Needed: the dark part of a toy panda's left eye, 100,000 a year. Behind it sits a milky lens that glows all over; your part decides where the light gets out.

Datum: the head's midplane x = 0, z from the head's underside. The eye's window is a smooth closed curve through (x, z): 9.7, 25.4; 6.2, 24; 4.7, 20.6; 5.5, 15.6; 8.2, 11.7; 13.1, 9.9; 17.2, 11.8; 18.8, 16; 17.7, 20; 14.4, 23.8. The lens fills it, its front 0.45 mm under the head's curved skin, and can be recessed to suit you. Round the window the white shell is dished over a width of 1.2 mm, down to 0.6 mm under the skin at the window's edge.

Three things should glow: a thin rim along the window, a spot of radius 2.0 at (8.6, 17.7), and a ring between radius 3.6 about (8.8, 17.2) and radius 5.4 about (9.3, 17). The rest must stay black with the light on. Children's fingers will rub it, so it may not stand above the skin.

The pattern has sharp edges and must survive rubbing, so I make the dark area a solid piece of opaque black ABS, injection moulded and glued into a recess in the lens. Colour that goes right through cannot wear off.

It is 1.0 mm thick and follows the head's curve. Its front lies 0.15 mm under the skin, so it stands 0.3 mm proud of the lens and gives the eye relief without standing above the skin. The skin does not shield it, though: the shell's dished edge lies 0.6 - 0.15 = 0.45 mm lower than the mask's front, and the head bulges here. Fingers and tabletops will touch the black, and its solid colour has to take the rubbing.

The outer edge runs 0.7 mm inside the window, which leaves the glowing rim. A complete ring would cut the pupil loose. I therefore stop the ring 1.7 mm inside the window's curve, and on the nose side a dark bridge joins the pupil to the surround. The whole mask is then one piece to mould and place.

Round the spot the black keeps about 0.9 mm of width at its narrowest, and the ring's corners are rounded by 0.35 mm.

The part in CadQuery (millimetres):

```python
"""Left eye mask."""

import math
import cadquery as cq


def centred(*rows):
    return tuple((z, -half, half, front, rear) for z, half, front, rear in rows)


DRAFT = 1.0
PLAY = 0.1  # on each side, between mouldings that only locate each other
# The head is a sculpted body along Z that is parted at y = 0. Its rows (z, x0, x1, front, rear) steer a smooth curve.
HEAD = centred((0, 13, 12.5, 12.5), (0.2, 17.5, 17.5, 17), (3.5, 21.2, 21, 21), (8.5, 23.7, 22.5, 24.2), (16, 25.3, 22.9, 26.2),
               (24, 26, 22.6, 26.2), (30.5, 23.9, 20.5, 23.6), (35.8, 19.8, 16.6, 19), (40.2, 14.2, 11.6, 13.4), (42.8, 7, 5.6, 6.4),
               (43.1, 2, 1.8, 1.8))
HEAD_FULL = 2.3  # fullness of the section: 2 is an ellipse, 4 nearly square
HEAD_MUZZLE = (1.2, 9.5, 6.5, 5)  # a swelling of the front: height, z, half width, half height
EYE = ((9.7, 25.4), (6.2, 24), (4.7, 20.6), (5.5, 15.6), (8.2, 11.7), (13.1, 9.9), (17.2, 11.8), (18.8, 16), (17.7, 20), (14.4, 23.8))
EYE_SINK = 0.45
EYE_RIM = 0.6
MASK_T = 1.0
MASK_PROUD = 0.3
RING, PUPIL = (9.3, 17, 5.4), (8.8, 17.2, 3.6)  # x, z and radius: the ring glows between the two
GLOW_R = 0.35  # rounds the corners of the glowing ring
SPOT_X, SPOT_Z, SPOT_R = 8.6, 17.7, 2.0


def mix(a, b, t):
    return tuple(u + (v - u) * t for u, v in zip(a, b))


def spaced(points, count):
    """So many points at even steps along a fine polyline."""
    run = [0]
    for a, b in zip(points, points[1:]):
        run.append(run[-1] + math.dist(a, b))
    out, i = [], 0
    for k in range(count):
        s = run[-1] * k / (count - 1)
        while i < len(points) - 2 and run[i + 1] <= s:
            i += 1
        out.append(mix(points[i], points[i + 1], (s - run[i]) / (run[i + 1] - run[i])))
    return out


def steered(rows, count=240):
    """Points of the cubic B-spline that the rows steer."""
    spans = len(rows) - 3
    knots = [0] * 3 + list(range(spans + 1)) + [spans] * 3
    for t in (spans * i / count for i in range(count + 1)):
        k = min(int(t), spans - 1)
        d = list(rows[k:k + 4])
        for level in (1, 2, 3):
            for j in range(3, level - 1, -1):
                d[j] = mix(d[j - 1], d[j], (t - knots[j + k]) / (knots[j + k + 4 - level] - knots[j + k]))
        yield d[3]


def stations(rows, inset):
    """The skin's rows at even steps, moved inward by inset."""
    fine, moved = list(steered(rows)), []
    for k, row in enumerate(fine):
        a, b = fine[max(k - 1, 0)], fine[min(k + 1, len(fine) - 1)]
        slopes = [way * (b[i] - a[i]) / (b[0] - a[0]) for i, way in ((1, -1), (2, 1), (3, 1), (4, 1))]
        mean = math.copysign(math.hypot(*slopes) / 2, sum(slopes)) * min(1, abs(sum(slopes)) / 0.8)
        lift = mean / math.hypot(1, mean)
        steps = [inset * min(math.hypot(1, s) - s * lift, 1.4) for s in slopes]
        moved.append((row[0] + inset * lift, row[1] + steps[0], row[2] - steps[1], row[3] - steps[2], row[4] - steps[3]))
    z0, z1 = fine[0][0] + inset, fine[-1][0] - inset
    kept = [r for r in moved if z0 - 1e-6 <= r[0] <= z1 + 1e-6]
    a, b = kept[0][0], kept[-1][0]
    return spaced([(z0 + (r[0] - a) * (z1 - z0) / (b - a), *r[1:]) for r in kept], 24)


def skin_section(row, past):
    """The front half of a section, which runs on past the parting. Its flanks and its plane lean by the draft."""
    z, x0, x1, depth = row[:4]
    mid, half, slope = (x0 + x1) / 2, (x1 - x0) / 2, math.tan(math.radians(DRAFT))
    swell, swell_z, swell_w, swell_h = HEAD_MUZZLE
    power = 2 / HEAD_FULL
    fine = [(x1 + slope * past, -past)]
    for k in range(301):
        t = k * math.pi / 300
        rise = math.sin(t) ** power if 0 < k < 300 else 0
        x = mid + (half - slope * depth * rise) * math.copysign(abs(math.cos(t)) ** power, math.cos(t))
        fine.append((x, rise * (depth + swell * math.exp(-(x / swell_w) ** 2 - ((z - swell_z) / swell_h) ** 2))))
    fine.append((x0 - slope * past, -past))
    low, high = HEAD[0][0], HEAD[-1][0]
    lean = 0.7 * slope * (low + high - 2 * z) / (high - low)
    points = [cq.Vector(x, -y, z + lean * y) for x, y in spaced(fine, 23)]
    return cq.Wire.assembleEdges([
        cq.Edge.makeSpline(points, parameters=list(range(len(points)))),
        cq.Edge.makeLine(points[-1], points[0]),
    ])


def hull(inset=0.0):
    """The solid front half of the head, inset from its surface. It reaches about 1 past the parting."""
    return cq.Workplane(obj=cq.Solid.makeLoft([skin_section(row, 1.2 + inset / 3) for row in stations(HEAD, inset)]))


def loop(points, grow=0.0):
    """Points of the smooth closed outline through points, moved outward by grow."""
    curve = cq.Edge.makeSpline([cq.Vector(x, z) for x, z in [*points * 3, points[0]]])  # of three laps, the middle one closes evenly
    centre, out = cq.Vector(*(sum(c) / len(points) for c in zip(*points))), []
    count = max(24, 3 * len(points))
    for k in range(count):
        t = (1 + k / count) / 3
        at, normal = curve.positionAt(t), curve.tangentAt(t).cross(cq.Vector(0, 0, 1))
        at += normal * math.copysign(grow, grow * normal.dot(at - centre))
        out.append((at.x, at.y))
    return out


def ring(points):
    """The smooth closed edge through points."""
    return cq.Edge.makeSpline([cq.Vector(*p) for p in points], periodic=True, parameters=list(range(len(points) + 1)))


MASK_BACK = EYE_SINK - MASK_PROUD + MASK_T  # under the skin


def corner(edge, outside, inside, circle, reach):
    """The rounded corner between edge and circle: its place along edge, its start there, its middle and its end on circle.

    Its centre lies at reach from the circle's; outside and inside are places along edge on either side of it.
    """
    centre = cq.Vector(*circle[:2])
    for _ in range(40):
        t = (outside + inside) / 2
        start = edge.positionAt(t)
        ball = start + cq.Vector(0, 0, 1).cross(edge.tangentAt(t)) * GLOW_R
        if (ball - centre).Length > reach:
            outside = t
        else:
            inside = t
    end = centre + (ball - centre).normalized() * circle[2]
    middle = ball + (start + end - ball * 2).normalized() * GLOW_R
    return t, *((p.x, p.y) for p in (start, middle, end))


def stretch(edge, t0, t1, count=9):
    """Points along edge from t0 to t1, without the first."""
    spots = (edge.positionAt(t0 + (t1 - t0) * k / (count - 1)) for k in range(1, count))
    return [(p.x, p.y) for p in spots]


def glow_outline(plane):
    """The glowing ring, open toward the nose, drawn on plane."""
    edge = ring(loop(EYE, -EYE_RIM - 1.1))  # a dark bridge holds the pupil
    top, bridge, bottom = 0, 0.23, 0.5  # places along the edge
    t0, start0, middle0, end0 = corner(edge, top, bridge, RING, RING[2] - GLOW_R)
    t1, start1, middle1, end1 = corner(edge, top, bridge, PUPIL, PUPIL[2] + GLOW_R)
    t2, start2, middle2, end2 = corner(edge, bottom, bridge, PUPIL, PUPIL[2] + GLOW_R)
    t3, start3, middle3, end3 = corner(edge, bottom, bridge, RING, RING[2] - GLOW_R)
    return (
        plane.moveTo(*end3)
        .threePointArc((RING[0] + RING[2], RING[1]), end0)
        .threePointArc(middle0, start0)
        .spline(stretch(edge, t0, t1), includeCurrent=True)
        .threePointArc(middle1, end1)
        .threePointArc((PUPIL[0] + PUPIL[2], PUPIL[1]), end2)
        .threePointArc(middle2, start2)
        .spline(stretch(edge, t2, t3), includeCurrent=True)
        .threePointArc(middle3, end3)
        .close()
    )


def eye_mask():
    """The opaque stop that lets the light out only at rim, ring and spot."""
    eye = cq.Sketch().face(cq.Wire.assembleEdges([ring(loop(EYE, -EYE_RIM - PLAY))]))

    # what stays dark: the eye less its rim, ring and spot
    front = cq.Workplane("XZ", origin=(0, -10, 0))
    dark = (
        front.placeSketch(eye).extrude(16)
        .cut(glow_outline(front).extrude(16, combine=False))
        .cut(front.moveTo(SPOT_X, SPOT_Z).circle(SPOT_R).extrude(16, combine=False))
    )

    # it stands proud of the lens by MASK_PROUD
    return dark.intersect(hull(MASK_BACK - MASK_T)).cut(hull(MASK_BACK))


result = eye_mask()
```
